Forty times a year we need the plate that carries a turntable at the end of a welded arm. Datum: turntable axis, x toward the column, z = 0 at the bearing's seat.

A slewing ring, 460 mm outside, sits on top with twelve M10 screws on 430 mm; its fixed race starts at 397 mm. A gearmotor hangs below at x = 136: spigot 80 mm, flange 160 mm square, M10 on a 128 mm square, mounting face at z = -21.

From below come two M30 x 1.5 brush holders at radius 70 mm, 25 degrees to each side of -x, an M12 x 1 switch at x = -112, and an M6 grease nozzle at radius 163 mm, 105 degrees. The arm is 250 mm wide, and its top plate meets yours at x = 315. Its walls are welded under your plate: the sides run on to x = -55, then close in to a nose, 124 mm wide inside at x = -215. An M16 crane eye stands at x = 270.

Load: 300 kg, centred up to 500 mm above the table and 150 mm off its axis, in any attitude.

The ring needs a stiff, flat seat, since a slewing ring takes the shape of what it is bolted to. I use 25 mm S235 plate, which welds to the arm. Its outline is laser cut: a disc of 480 mm, 10 mm beyond the ring all round, with a tail as wide as the arm that runs to x = 315.

The ring's seat is milled 2 mm deep and 460.2 mm across, so its rim centres the ring. The gearmotor's seat is milled 2 mm into the underside, which leaves the 21 mm asked for between the two faces. Both are cut after the plate is welded to the arm; before that, the heat would pull them out of true and spoil the gear mesh.

The ring's M10 threads run through at least 21 mm of steel, two diameters. Gearmotor, brushes, switch and nozzle go in from below, so they come out with the turntable in place. The eye's M16 thread sits in the tail, clear of the ring.

The part in CadQuery (millimetres):

```python
"""Nose plate."""

from math import cos, radians, sin
import cadquery as cq

TABLE_X = -1395
LARGE_EYE = 16
NOSE_EYE = (270, 0)
RING_D = 460
RACE_D = 397
OUTER_PCD = 430
RING_BOLTS = 12
MODULE = 4
RING_TEETH = 85
PINION_TEETH = 17
CENTRES = MODULE * (RING_TEETH - PINION_TEETH) / 2
SEAT_T, SEAT_DEEP = 25, 2  # the plate's thickness; the depth of its milled seats
SEAT_BACK = SEAT_DEEP - SEAT_T
REDUCER_PILOT = 80
REDUCER_FLANGE = 160
REDUCER_PITCH = 128
REDUCER_SEAT, REDUCER_SEAT_R = REDUCER_FLANGE + 2, 25  # its faced seat
BRUSH_R = 70
BRUSH_SPREAD = 25
BRUSH_THREAD = (30, 1.5)
SWITCH_R = 112
SWITCH_THREAD = (12, 1)
NOZZLE_R, NOZZLE_ANGLES = 163, (135, 105)  # grease for the ring's teeth; this plate takes the second angle
ARM_W = 250
NOSE_D = 480
NOSE_TAIL = -1080
TIP_Y = 62
LEAD_IN = 0.5  # chamfer of bores and spigots
EDGE_BREAK = 0.3  # chamfer of the cut edges that a hand meets


def polar(r, angle):
    return r * cos(radians(angle)), r * sin(radians(angle))


def ring(pcd, count):
    """Points on a pitch circle."""
    return [polar(pcd / 2, k * 360 / count) for k in range(count)]


def corners(x, y, about=(0, 0)):
    return [(about[0] + i * x, about[1] + k * y) for i in (-1, 1) for k in (-1, 1)]


RING_HOLES = ring(OUTER_PCD, RING_BOLTS)
# the threads that come out beside the nose
OPEN_HOLES = [(x, y) for x, y in RING_HOLES if abs(y) > TIP_Y and x < NOSE_D / 4]
COVERED_HOLES = [point for point in RING_HOLES if point not in OPEN_HOLES]
PINION = (CENTRES, 0)
REDUCER_HOLES = corners(REDUCER_PITCH / 2, REDUCER_PITCH / 2, PINION)
BRUSHES = [polar(BRUSH_R, 180 + s * BRUSH_SPREAD) for s in (-1, 1)]
SEAT_INSIDE = RACE_D - 7
SEAT_D = RING_D + 0.2

# The plate, with the cut edges round both faces broken
nose_l = NOSE_TAIL - TABLE_X
arm = (
    cq.Workplane("XY", origin=(0, 0, SEAT_BACK))
    .center(nose_l / 2, 0)
    .rect(nose_l, ARM_W)
    .extrude(SEAT_T)
)
plate = (
    cq.Workplane("XY", origin=(0, 0, SEAT_BACK))
    .circle(NOSE_D / 2)
    .extrude(SEAT_T)
    .union(arm)
    .faces("|Z")
    .edges()
    .chamfer(EDGE_BREAK)
)

# Holes from the top
plate = (
    plate.faces(">Z")
    .workplane(origin=(0, 0, SEAT_DEEP))
    .pushPoints([NOSE_EYE])
    .hole(LARGE_EYE)  # M16
    .pushPoints(REDUCER_HOLES + COVERED_HOLES)
    .hole(10)
    .pushPoints(BRUSHES)
    .hole(BRUSH_THREAD[0])
    .pushPoints([(-SWITCH_R, 0)])
    .hole(SWITCH_THREAD[0])
    .pushPoints([polar(NOZZLE_R, NOZZLE_ANGLES[1])])
    .hole(6)
)

# The ring's seat
ring_seat = (
    cq.Workplane("XZ")
    .polyline([
        (SEAT_INSIDE / 2, 0),
        (SEAT_D / 2, 0),
        (SEAT_D / 2, SEAT_DEEP - LEAD_IN),
        (SEAT_D / 2 + LEAD_IN, SEAT_DEEP),
        (SEAT_INSIDE / 2, SEAT_DEEP),
    ])
    .close()
    .revolve(360, (0, 0, 0), (0, 1, 0))
)

# The reducer's seat
reducer_seat = (
    cq.Workplane("XY", origin=(*PINION, SEAT_BACK))
    .rect(REDUCER_SEAT, REDUCER_SEAT)
    .extrude(SEAT_DEEP)
    .edges("|Z")
    .fillet(REDUCER_SEAT_R)
)
plate = plate.cut(ring_seat).cut(reducer_seat)

# Chamfered holes from the back
result = (
    plate.faces("<Z")
    .workplane(origin=(0, 0, SEAT_BACK))
    .pushPoints(OPEN_HOLES)
    .cskHole(10, 10 + 2 * EDGE_BREAK, 90)
    .faces("<Z")
    .workplane(offset=-SEAT_DEEP, origin=(0, 0, SEAT_BACK))
    .pushPoints([PINION])
    .cskHole(REDUCER_PILOT, REDUCER_PILOT + 2 * LEAD_IN, 90)
)
```
